Soft gel beads of 7 to 8 mm arrive from the side and must enter an air launcher's barrel one at a time, up to 10 a second. y runs rearward along the barrel, x out to the side.

1. Barrel: tube 9.5 mm across, rear end at y −10.5, to be held and removable.
2. Seal: silicone ring 6.5 x 1.5 mm, centred at y −8.6, which must widen round a bead.
3. Launcher: 14 mm square nose from y 10 rearward. Its nozzle, 7.6 mm across, moves between y −8.5 and 2.5.
4. Hose: 11 mm outside, bore 9, comes along x at y −5 and ends at x 17.
5. A flat wall at x 23 takes two 3 mm thread-forming screws, 10 mm above and below the hose.
6. Air at 1 bar; wet.
7. One part should fit left and right barrels. 400 a year.

A curved passage that meets a stepped bore cannot be drilled, so the tee is printed in nylon powder. It is the same above and below its middle plane; turned over, it serves the other side.

The port is 8.6 mm, enough for an 8 mm bead but not for two abreast. It bends and runs the last stretch leaning back by 25°, so the column holds the first bead against the nozzle. When the nozzle draws back, that bead drops into the 8.2 mm bore.

The seal's groove is 10.6 mm across. The ring measures 9.5 mm outside and so has 0.55 mm all round to widen.

Ahead of it a 9.8 mm socket, 9.5 mm deep, takes the barrel, held by a set screw in an insert; the seat for one is on both faces. At the rear a 14.3 mm square socket, 8 mm deep, pilots on the launcher's nose. An 8 mm thick flange meets the wall, with pilot holes for the two screws.

The part in FreeCAD (millimetres):

```python
"""Feed tee. Joins hose, launcher and inner barrel. It holds one bead at a time, which the nozzle pushes through the breech ring; the nozzle then lands on
the ring's back. Turned over, it serves the other side"""

import FreeCAD as App
import Part
from FreeCAD import Vector
from math import cos, radians, sin, tan

THICK = 3
PILOT_3 = 2.4
INSERT_D = 4
INSERT_L = 4
LEAD_IN = 0.5
BLIND_LEAD_IN = 1
PRINT_PLAY = 0.3
CRADLE_HALF = 62
CRADLE_INSIDE = CRADLE_HALF - THICK
BORE_X = 36
BARREL_D = 9.5
FEED_Y = -48
HOSE_Y = -53
HOSE_D = 11
HOSE_X0 = 53
PORT_D, PORT_LEAN, PORT_BEND = 8.6, 25, 20  # the port leans back, so that the column holds the first bead against the nozzle
TEE_D, TEE_FRONT, TEE_SEAT, TEE_BORE, TEE_SCREW_Z = 14, 20, 10.5, 8.2, 10
TEE_SET_AT, TEE_SET_R = 15.5, 9.5  # the barrel's set screw
NOSE, NOSE_SOCKET, SOCKET_WALL = 14, 8, 1.8  # the launcher's square nose is its pilot in the tee
SEAL_CORD = 1.5
SEAL_AT = 8.6
SEAL_GROOVE = (10.6, 1.6)
LAUNCHER_Y = -38
INWARD, BACKWARD = Vector(-1, 0, 0), Vector(0, 1, 0)


def lead_in(d, at, way, size=LEAD_IN):
    """The chamfer at the mouth of a bore that runs from a point in the given direction."""
    return Part.makeCone(d / 2 + size, d / 2 - size, 2 * size, at, way)


def block(size, y0, y1):
    """A square block around the bore's axis, from y0 to y1."""
    return Part.makeBox(size, y1 - y0, size, Vector(-size / 2, y0, -size / 2))


def square(size, y):
    """A square outline around the bore's axis."""
    h = size / 2
    return Part.makePolygon([Vector(-h, y, -h), Vector(h, y, -h), Vector(h, y, h), Vector(-h, y, h), Vector(-h, y, -h)])


reach, ahead, back, socket = CRADLE_INSIDE - BORE_X, HOSE_Y - FEED_Y, LAUNCHER_Y - FEED_Y, NOSE + PRINT_PLAY
mouth = Vector(reach, ahead, 0)

# the port's path: in from the mouth, round the bend, then leaning back to the bore
lean = radians(PORT_LEAN)
corner = Vector(-ahead / tan(lean), ahead, 0)
tangent = PORT_BEND * tan(lean / 2)
bend_start = corner + Vector(tangent, 0, 0)
bend_end = corner + Vector(-tangent * cos(lean), tangent * sin(lean), 0)
bend_middle = bend_start + Vector(-PORT_BEND * sin(lean / 2), PORT_BEND * (1 - cos(lean / 2)), 0)
port = Part.Wire([
    Part.LineSegment(mouth, bend_start).toShape(),
    Part.Arc(bend_start, bend_middle, bend_end).toShape(),
    Part.LineSegment(bend_end, Vector(0, 0, 0)).toShape(),
])


def pipe(r):
    """A round bar along the port."""
    profile = Part.Wire([Part.Circle(mouth, INWARD, r).toShape()])
    return port.makePipeShell([profile], True, False)


# the flange at the mouth, with its two screw holes
r = (TEE_D + 1) / 2
h = TEE_SCREW_Z + 4 - r
flange = Part.Face(Part.Wire([
    Part.LineSegment(mouth + Vector(0, r, -h), mouth + Vector(0, r, h)).toShape(),
    Part.Arc(mouth + Vector(0, r, h), mouth + Vector(0, 0, h + r), mouth + Vector(0, -r, h)).toShape(),
    Part.LineSegment(mouth + Vector(0, -r, h), mouth + Vector(0, -r, -h)).toShape(),
    Part.Arc(mouth + Vector(0, -r, -h), mouth + Vector(0, 0, -h - r), mouth + Vector(0, r, -h)).toShape(),
])).extrude(Vector(-8, 0, 0))
for z in (-TEE_SCREW_Z, TEE_SCREW_Z):
    flange = flange.cut(Part.makeCylinder(PILOT_3 / 2, 8, mouth + Vector(0, 0, z), INWARD))

tee = Part.makeCylinder(TEE_D / 2, TEE_FRONT + back, Vector(0, -TEE_FRONT, 0), BACKWARD)
for shape in (
    block(socket + 2 * SOCKET_WALL, back - 2, back + NOSE_SOCKET),
    pipe(PORT_D / 2 + 2),
    flange,
    Part.makeCylinder(INSERT_D, 2 * TEE_SET_R, Vector(0, -TEE_SET_AT, -TEE_SET_R)),
):
    tee = tee.fuse(shape)
tee = tee.removeSplitter()

front = Vector(0, -TEE_FRONT, 0)
rear = back + NOSE_SOCKET
hose_depth = CRADLE_INSIDE - HOSE_X0
hose_end = mouth + Vector(-hose_depth, 0, 0)
for shape in (
    # set screws and their inserts
    Part.makeCylinder(1.6, 2 * TEE_SET_R, Vector(0, -TEE_SET_AT, -TEE_SET_R)),
    Part.makeCylinder(INSERT_D / 2, INSERT_L, Vector(0, -TEE_SET_AT, -TEE_SET_R)),
    Part.makeCylinder(INSERT_D / 2, INSERT_L, Vector(0, -TEE_SET_AT, TEE_SET_R - INSERT_L)),
    # bore and barrel seat
    Part.makeCylinder(TEE_BORE / 2, TEE_FRONT + rear, front, BACKWARD),
    Part.makeCylinder((BARREL_D + PRINT_PLAY) / 2, TEE_FRONT - TEE_SEAT, front, BACKWARD),
    lead_in(BARREL_D + PRINT_PLAY, front, BACKWARD, BLIND_LEAD_IN),
    # seal groove
    Part.makeCylinder(SEAL_GROOVE[0] / 2, SEAL_GROOVE[1], Vector(0, -SEAL_AT - SEAL_CORD / 2, 0), BACKWARD),
    # nose socket
    block(socket, back, rear),
    Part.makeLoft([square(socket + 2 * BLIND_LEAD_IN, rear), square(socket - 2 * BLIND_LEAD_IN, rear - 2 * BLIND_LEAD_IN)], True, True),
    # port and hose
    pipe(PORT_D / 2),
    Part.makeCylinder((HOSE_D + PRINT_PLAY) / 2, hose_depth, mouth, INWARD),
    lead_in(HOSE_D + PRINT_PLAY, mouth, INWARD, BLIND_LEAD_IN),
    lead_in(PORT_D, hose_end, INWARD),
):
    tee = tee.cut(shape)

result = tee.removeSplitter()
Part.show(result)
```
